A travelling shoulder must tow a cable chain beside its rail. Datum: rail middle (x), shoulder's rear face (y, rearward), beam top (z).

- Shoulder: M5 threads, 9 mm deep, at x = 62 and 80, z = 109.
- Chain end: 50 mm wide about x = 145, top at z = 30, ending at y = 180. Its two screws come from below at x = 133 and 157, y = 165.
- Load: 30 N in any direction.
- Rail: to x = 55, z = 70.
- A hood wall crosses at y = 7 to 25; its opening ends at x = 112, z = 126.
- Cables rise from the chain at y = 105, between x = 133 and 163.
- At the end of travel a plate stands from y = 101 rearward. Its edge slopes from x = 110 at z = 0 to x = 55 at z = 70.
- 40 a year.

The path from shoulder to chain winds between four obstacles, which suits a flat laser-cut blank with one bend. It is 5 mm S235, zinc-plated.

The upright leg bolts to the shoulder. It stays inside x = 108 to pass the hood's opening, and steps back to x = 58 below the rail's top. The level leg lies at z = 30, on the chain's end. It stops at x = 128 beside the cables, then widens to x = 170 over the chain. From y = 95 its inner edge moves out to x = 95, about 7 mm clear of the sloping end plate.

That leaves a neck 33 mm wide. At 30 N it sees 30 x 70 / (33 x 25 / 6) = 15 MPa, and the 50 mm wide bend about 23 MPa. M5 threads in the 5 mm sheet take the chain's screws, so no nuts are needed above.

The part in build123d (millimetres):

```python
"""Y chain arm."""

from functools import cache
from build123d import *

UP = (0, 0, 1)
RIGHT = (1, 0, 0)
REAR = (0, 1, 0)
SIDES = (-1, 1)
CLEAR = {3: 3.4, 4: 4.5, 5: 5.5, 6: 6.6, 8: 9, 10: 11, 12: 13.5, 16: 17.5}
PILLAR_X = 1550
RAIL_X, RAIL_W, RAIL_H = 15, 110, 70
BRIDGE_ENDS = (-1380, 1405)
RIGHT_FLOOR = (-535, 165, 280)
RIGHT_FLOOR_Z = (100, 124)
Y_BUFFER_Z = 109
CHAIN_NOTCH_X = 272
CHAIN_W = 50
CHAIN_H = 30
Y_CHAIN_X = 160
Y_CHAIN_END = 345
CHAIN_ARM_T = 5
RAIL_MID = PILLAR_X + RAIL_X - BRIDGE_ENDS[1]  # the rail's middle from the right shoulder's wall


def spots(way, points):
    """Places on a face that looks toward way: each has its z out of the face."""
    return [Plane(point, z_dir=way).location for point in points]


def level(z, points, way=UP):
    return spots(way, [(x, y, z) for x, y in points])


def lifted(places, height):
    return [place * Pos(0, 0, height) for place in places]


def pair(pitch):
    return [s * pitch / 2 for s in SIDES]


def polygon(points, radius=0, plane=Plane.XY):
    """A sketch through these corners, rounded to radius."""
    turn = sum(a[0] * b[1] - a[1] * b[0] for a, b in zip(points, [*points[1:], points[0]]))
    with BuildSketch(plane) as sketch:
        Polygon(*(points if turn > 0 else points[::-1]), align=None)
        if radius:
            fillet(sketch.vertices(), radius)
    return sketch.sketch


def rectangle(x0, x1, y0, y1, radius=0, plane=Plane.XY):
    return polygon([(x0, y0), (x1, y0), (x1, y1), (x0, y1)], radius, plane)


def block(x0, x1, y0, y1, z0, z1, radius=0, mode=Mode.ADD):
    extrude(rectangle(x0, x1, y0, y1, radius, Plane.XY.offset(z0)), z1 - z0, dir=UP, mode=mode)


def turned(profile, mode=Mode.ADD):
    """A profile of (diameter, z), revolved about z."""
    revolve(polygon([(d / 2, z) for d, z in profile], plane=Plane.XZ), Axis.Z, mode=mode)


@cache
def cutter(*profile):
    with BuildPart() as tool:
        turned([(0, profile[0][1]), *profile])
    return tool.part


def cut(places, *profile):
    with Locations(*places):
        add(cutter(*profile), mode=Mode.SUBTRACT)


def bore(places, d, depth, above=0):
    """Through holes and flat-bottomed ones; above clears a face that isn't flat."""
    cut(places, (d, above), (d, -depth), (0, -depth))


def folded(line, thickness, radius, plane):
    """The section of bent sheet: line runs along its outside and turns left at each square corner."""
    ways = [(Vector(b) - Vector(a)).normalized() for a, b in zip(line, line[1:])]
    inward = [Vector(-way.Y, way.X) * thickness for way in ways]
    inside = [Vector(p) + shift for p, shift in zip(line, [inward[0], *(a + b for a, b in zip(inward, inward[1:])), inward[-1]])]
    with BuildSketch(plane) as sketch:
        with BuildLine():
            FilletPolyline(*line, radius=radius + thickness)
            FilletPolyline(*inside, radius=radius)
            Line(line[0], inside[0])
            Line(line[-1], inside[-1])
        make_face()
    return sketch.sketch


CHAIN_SCREWS = [(x, 15) for x in pair(24)]
Y_CHAIN_ARM_SCREWS = spots(REAR, [(x, RIGHT_FLOOR[1], Y_BUFFER_Z) for x in (222, 240)])


@cache
def make_y_chain_arm():
    """From the shoulder's rear face down to the chain's moving end. Here the rail's middle is at x = 160, the shoulder's rear face at y = 165 and the beam's top at z = 0."""
    x = PILLAR_X + Y_CHAIN_X - BRIDGE_ENDS[1]
    y, z = RIGHT_FLOOR[1], CHAIN_H
    with BuildPart() as arm:
        extrude(folded([(y, RIGHT_FLOOR_Z[1] - 4), (y, z), (Y_CHAIN_END, z)], CHAIN_ARM_T, CHAIN_ARM_T, Plane.YZ.offset(212)), x + CHAIN_W / 2 - 212, dir=RIGHT)
        block(CHAIN_NOTCH_X - 4, x + CHAIN_W, y - 20, y + 40, 0, 200, 5, Mode.SUBTRACT)  # passes the hood
        block(x - 17, x + CHAIN_W, y, Y_CHAIN_END - 32, 0, 200, 5, Mode.SUBTRACT)  # passes the cables
        block(200, RAIL_MID + RAIL_W / 2 + 3, y - 20, Y_CHAIN_END, 0, RAIL_H + 4, mode=Mode.SUBTRACT)  # passes the rail
        block(200, x - 50, y + 95, Y_CHAIN_END + 20, 0, 200, 5, Mode.SUBTRACT)  # passes the beam's rear cap
        bore(lifted(Y_CHAIN_ARM_SCREWS, CHAIN_ARM_T), CLEAR[5], CHAIN_ARM_T)
        bore(level(z + CHAIN_ARM_T, [(x + dx, Y_CHAIN_END - dy) for dx, dy in CHAIN_SCREWS]), 5, CHAIN_ARM_T)
    return arm.part


result = make_y_chain_arm()
```
